A hovering quadcopter holds its height by an air-pressure sensor on its circuit board. Gusts from the propellers and stray light both upset the reading, so the sensor needs a cover that still lets the pressure through.
- The canopy above has a ring facing down, 5 mm outside and about 3.1 mm inside.
- The board's top face lies 4.0 mm below that ring. The sensor stands on it, centred under the ring.
- The cover must stay with the canopy when this is lifted off, and leave the sensor clean.
- It may press only lightly on the sensor, whatever the tolerances of shells and board.
- Quantity: 100,000 a year.

Open-cell foam answers both sides of the problem: slow pressure changes pass through it, while draughts and light are held back. It also takes up tolerances without a set height.

The block is 5 x 5 mm, which covers the ring's full width, and 4 mm high, the distance from ring to board. The sensor's own height is therefore the only squeeze, and the force stays small.

Only the top face is adhesive. It sticks to the canopy's ring and comes away with it, and the bare lower face leaves nothing on the sensor's port. The piece is die cut from sheet with adhesive on one side. Its corners have a 1 mm radius.

The model, in build123d:

```python
"""Barometer foam."""

from build123d import *

BAROMETER_PAD = (5, 5, 4)
DIE_CUT_CORNER = 1


def die_cut(width, length, thickness):
    with BuildPart() as pad:
        with BuildSketch():
            RectangleRounded(width, length, DIE_CUT_CORNER)
        extrude(amount=thickness)
    return pad.part


result = die_cut(*BAROMETER_PAD)
```
